Inside a racing drone, a video transmitter of 18 x 14 mm and 1.7 g needs a shelf above the flight controller board. The shelf rests 4.5 mm above the board on spacers round four M2 screws on a 25.5 mm square; the screws end 3.8 mm above that seat, and each takes a lock nut 2.2 mm high. From the board's centre, x left and y aft, an 8 mm capacitor stands at (-5.25, 12.25) and rises 11.5 mm from the board. Motor leads are soldered at x = ±21 and battery leads at (18, 18.8) and (11.6, 18.8), and an iron must reach all of them from above with the shelf in place. Plugs go in along y = -19. The transmitter is taped on, turned 45 degrees, at the centre. Quantity: 1,500 a year.

An H-shaped plate does this with the least cover over the board. It is routed from 1 mm carbon-epoxy sheet. The transmitter weighs under 2 g, so thickness is set by the screws: 3.8 mm less the 2.2 mm nut leaves 1.6 mm, and a 1 mm deck lets 0.6 mm of thread show past the nut.

The two side bars are 5.5 mm wide and carry the 2.2 mm screw holes. They end at 15.6 mm from the centre both ways, short of the motor pads at 21 mm and the battery pads at 18.8 mm, so the iron comes straight down.

The crossbar is 14.4 mm wide and takes the transmitter's foam tape, which also insulates it from the carbon. The corners of the turned module overhang the bar by about 4 mm. The rear notch passes the capacitor with 0.8 mm at its side and 1 mm in front. The front notch matches it, so the deck fits either way round.

CAD program (FreeCAD, mm):

```python
"""Radio deck."""

import math

import FreeCAD as App
import Part
from FreeCAD import Vector

M2_CLEAR = 2.2


def four(x, y):
    return [(x, -y), (x, y), (-x, y), (-x, -y)]


STACK_PITCH = 25.5  # the 25.5 mm square of whoop-size boards
STACK = four(STACK_PITCH / 2, STACK_PITCH / 2)
DECK_T = 1
DECK_HALF = [(10.1, -7.2, 3), (10.1, -15.6, 2), (15.6, -15.6, 2), (15.6, 15.6, 2), (10.1, 15.6, 2), (10.1, 7.2, 3)]  # it leaves the capacitor and all wire pads free from above


def rounded_outline(corners):
    """A face from square corners (x, y, radius)."""
    points = [Vector(x, y, 0) for x, y, radius in corners]
    arcs = []
    for i, (x, y, radius) in enumerate(corners):
        corner = points[i]
        back = (points[i - 1] - corner).normalize()
        ahead = (points[(i + 1) % len(points)] - corner).normalize()
        middle = corner + (back + ahead) * (radius * (1 - math.sqrt(0.5)))
        arcs.append((corner + back * radius, middle, corner + ahead * radius))

    edges = []
    for arc, following in zip(arcs, arcs[1:] + arcs[:1]):
        edges.append(Part.Arc(*arc).toShape())
        edges.append(Part.LineSegment(arc[2], following[0]).toShape())
    return Part.Face(Part.Wire(edges))


def flipped(corners):
    return [(-x, y, radius) for x, y, radius in reversed(corners)]


def symmetric(half):
    return rounded_outline(half + flipped(half))


deck = symmetric(DECK_HALF).extrude(Vector(0, 0, DECK_T))
for x, y in STACK:
    deck = deck.cut(Part.makeCylinder(M2_CLEAR / 2, DECK_T, Vector(x, y, 0)))

result = deck
Part.show(result)
```
